The control unit on a glass lifter's mast needs an enclosure that the operator reads from below. Behind it is a steel plate with top and bottom flanges 380 mm wide that carry M5 nuts; equipment and hoses reach 180 mm forward of the plate. Heights count from the lower edge of a 281 mm high opening. A 63 mm gauge on an M12 stud sits at 237 mm on the centre line, two 8 mm lamps at 210 mm, 72 mm to each side, and a 166 × 130 mm blanking panel at 90 mm. Cable fittings pass through top and bottom near the plate. Sixty a year, with little money for tools.

At 60 a year an injection mould wouldn't pay, and folded sheet would need many seams. I vacuum form the shell from ABS, to a wall of 3 mm, over one raised tool.

Everything follows from lifting the shell forward off that tool. Top and bottom slope 3 degrees, outer corners are generously rounded, and there are no undercuts. The front leans outward above the panel, by 12 degrees, so the lamps point down to the operator. The gauge sits in a niche of 37 mm radius that runs out at the top; it gives the gauge an upright seat and still releases. The niche's floor meets its wall in a 5 mm radius, which is 8 mm on the tool, because in a sharp corner the sheet would thin or not fill; the gauge leaves 5.5 mm for it.

The rim is notched where the cable fittings pass, so the cover comes off without disconnecting them. Holes are drilled in a jig after forming, because formed plastic shrinks. The four fixing holes are 7.6 mm, for 7 mm steel sleeves: the screws tighten on steel, and the shell can move a little with heat.

The model, in FreeCAD:

```python
"""Cover. z points up and x forward; the opening's lower edge, from which the brief counts heights, is at z = 567."""

import math

import FreeCAD as App
import Part
from FreeCAD import Vector

X, Y, Z = Vector(1, 0, 0), Vector(0, 1, 0), Vector(0, 0, 1)
SIDES = (-1, 1)
CLEAR = {3: 3.4, 4: 4.5, 5: 5.5, 6: 6.6, 8: 9, 10: 10.5}
M12_HOLE = 12.5
STRAP_X = 48
COVER_RIM, COVER_Z, COVER_T, COVER_DRAFT = 42, (567, 848), 3, 3
COVER_FRONT = 250
COVER_EDGE_R = (16, 25)
CREASE_Z, CREASE_R, COVER_LEANS = 740, 150, (3, 12)  # above the panel the front leans out to a brow
COVER_PLAN = [(-60, 223, 0), (176, 210, 44), (226, 122, 40), (COVER_FRONT, 94, 26)]  # x, half width, corner radius
GAUGE_Z = 804
GAUGE_X = 238
GAUGE_POCKET_R = 37
NICHE_EDGE_R = 5
NICHE_FLOOR_R = 5  # between the niche's floor and its wall, where the sheet wouldn't fill a sharp corner
LAMPS = (72, 777)
PANEL_Z = 657
PANEL_SCREWS = (70, 54)
COVER_SCREW_OUT = 18
NOTCH_X = 95
COVER_SLEEVE_HOLE = 7.6
NOTCHES_Y, COVER_SCREWS_Y = {1: (42, 132), -1: (30, 184)}, {1: (-150, 160), -1: (-150, 10)}
FRONT, BROW = (App.Placement(Vector(COVER_FRONT, 0, CREASE_Z), App.Rotation(Y, lean) * App.Rotation(Y, Z, X)) for lean in COVER_LEANS)


def rim(side, wall=0.0):
    """The cover's top (1) or underside (-1), or a face that far inside it; z points out, and x forward from the back plate."""
    turn = App.Rotation(Y, side * COVER_DRAFT)
    normal = turn.multVec(Z * side)
    forward = turn.multVec(X)
    start = Vector(COVER_RIM, 0, COVER_Z[side > 0]) - normal * wall
    return App.Placement(start + forward * ((STRAP_X - start.x) / forward.x), App.Rotation(forward, Y * side, normal))


def on_rim(side, out, y):
    return rim(side) * App.Placement(Vector(out, side * y, 0), App.Rotation())


def hole(at, along, d, depth):
    """A drilled hole; depth is that of its full diameter."""
    return Part.makeCylinder(d / 2, depth, at, along)


def block(xs, ys, zs):
    return Part.makeBox(abs(xs[1] - xs[0]), abs(ys[1] - ys[0]), abs(zs[1] - zs[0]), Vector(min(xs), min(ys), min(zs)))


def grid(a, b):
    return [(s * a, t * b) for s in SIDES for t in SIDES]


def on_front(y, z):
    return (BROW if z > CREASE_Z else FRONT) * App.Placement(Vector(y, z - CREASE_Z, 0), App.Rotation())


def square_to(place, d, depth):
    return hole(place.Base, -place.Rotation.multVec(Z), d, depth)


def rounded(corners, closed):
    """A wire through the corners, each a point and its radius."""
    bends = []
    for i, (p, r) in enumerate(corners):
        if r:
            a = (corners[i - 1][0] - p).normalize()
            b = (corners[(i + 1) % len(corners)][0] - p).normalize()
            half = a.getAngle(b) / 2
            reach = r / math.tan(half)
            middle = p + (a + b).normalize() * (r / math.sin(half) - r)
            bends.append((p + a * reach, middle, p + b * reach))
        else:
            bends.append((p, None, p))
    edges = []
    for i, (start, middle, end) in enumerate(bends):
        if middle is not None:
            edges.append(Part.Arc(start, middle, end).toShape())
        if closed or i < len(bends) - 1:
            edges.append(Part.LineSegment(end, bends[(i + 1) % len(bends)][0]).toShape())
    return Part.Wire(edges)


def slot(x, r):
    """The niche's upright outline at x."""
    low, high = GAUGE_Z, GAUGE_Z + 80
    return Part.Wire([
        Part.LineSegment(Vector(x, r, low), Vector(x, r, high)).toShape(),
        Part.Arc(Vector(x, r, high), Vector(x, 0, high + r), Vector(x, -r, high)).toShape(),
        Part.LineSegment(Vector(x, -r, high), Vector(x, -r, low)).toShape(),
        Part.Arc(Vector(x, -r, low), Vector(x, 0, low - r), Vector(x, r, low)).toShape(),
    ])


PANEL_POINTS = [(y, PANEL_Z + z) for y, z in grid(*PANEL_SCREWS)]
LAMP_POINTS = [(s * LAMPS[0], LAMPS[1]) for s in SIDES]
COVER_SCREWS = [(side, y) for side in SIDES for y in COVER_SCREWS_Y[side]]
COVER_HOLES = [hole(Vector(GAUGE_X, 0, GAUGE_Z), -X, M12_HOLE, COVER_T + 2), *(square_to(on_front(*p), CLEAR[4], COVER_T + 2) for p in PANEL_POINTS), *(square_to(on_front(*p), 8.2, COVER_T + 2) for p in LAMP_POINTS),
               *(square_to(on_rim(side, COVER_SCREW_OUT, y), COVER_SLEEVE_HOLE, COVER_T + 2) for side, y in COVER_SCREWS)]


def cover_body(wall):
    """The cover's outside, or with wall its inside, carried on past the rim."""
    corners = [(Vector(x, s * y, 0), r) for s in SIDES for x, y, r in COVER_PLAN[::-s]]
    plan = rounded(corners, True)
    if wall:
        plan = Part.Face(plan).makeOffset2D(-wall).Wires[0]
    front_normal, brow_normal = FRONT.Rotation.multVec(Z), BROW.Rotation.multVec(Z)
    middle = (front_normal + brow_normal).normalize()
    crease = FRONT.Base - middle * (wall / middle.dot(front_normal))
    ends = crease - FRONT.Rotation.multVec(Y) * 200, crease + BROW.Rotation.multVec(Y) * 200

    # the gauge's niche
    recess = Part.makeLoft([slot(GAUGE_X - wall, GAUGE_POCKET_R + wall), slot(GAUGE_X + 40, GAUGE_POCKET_R + 4 + wall * 1.1)], True, True)
    floor = min(recess.Faces, key=lambda f: f.CenterOfMass.x)
    recess = recess.makeFillet(NICHE_FLOOR_R + wall, floor.Edges)

    # the plan stays level all the way up the front's line
    sweep = Part.BRepOffsetAPI.MakePipeShell(rounded([(ends[0], 0), (crease, CREASE_R + wall), (ends[1], 0)], False))
    sweep.setTrihedronMode(ends[0], Z)
    sweep.add(plan.translated(ends[0] + X * (wall - COVER_FRONT)))
    sweep.build()
    sweep.makeSolid()
    part = sweep.shape()
    for side in SIDES:
        beyond = Part.makeBox(1000, 1000, 500, Vector(-500, -500, 0))
        part = part.cut(beyond.transformed(rim(side, wall).toMatrix()))
    for side, radius in zip(SIDES, COVER_EDGE_R):
        face = max(part.Faces, key=lambda f: side * f.CenterOfMass.z)
        part = part.makeFillet(radius - wall, sorted(face.Edges, key=lambda e: e.CenterOfMass.x)[1:])
    part = part.cut(recess)
    niche = [face for face in part.Faces if all(abs(v.Y) < GAUGE_POCKET_R + 8 for v in face.Vertexes)]
    outline = [edge for face in niche for edge in face.Edges
               if sum(any(edge.isSame(e) for e in other.Edges) for other in niche) == 1]
    return part.makeFillet(NICHE_EDGE_R - wall, outline)


outside, inside = cover_body(0), cover_body(COVER_T)
part = outside.cut(inside)
part = part.cut(block((COVER_RIM - 200, COVER_RIM), (-300, 300), (500, 900)))
for side in SIDES:  # notches for the glands
    part = part.cut(block((COVER_RIM, NOTCH_X), NOTCHES_Y[side], (COVER_Z[side > 0] - 12, COVER_Z[side > 0] + 12)))
for drilled in COVER_HOLES:
    part = part.cut(drilled)

result = part
Part.show(result)
```
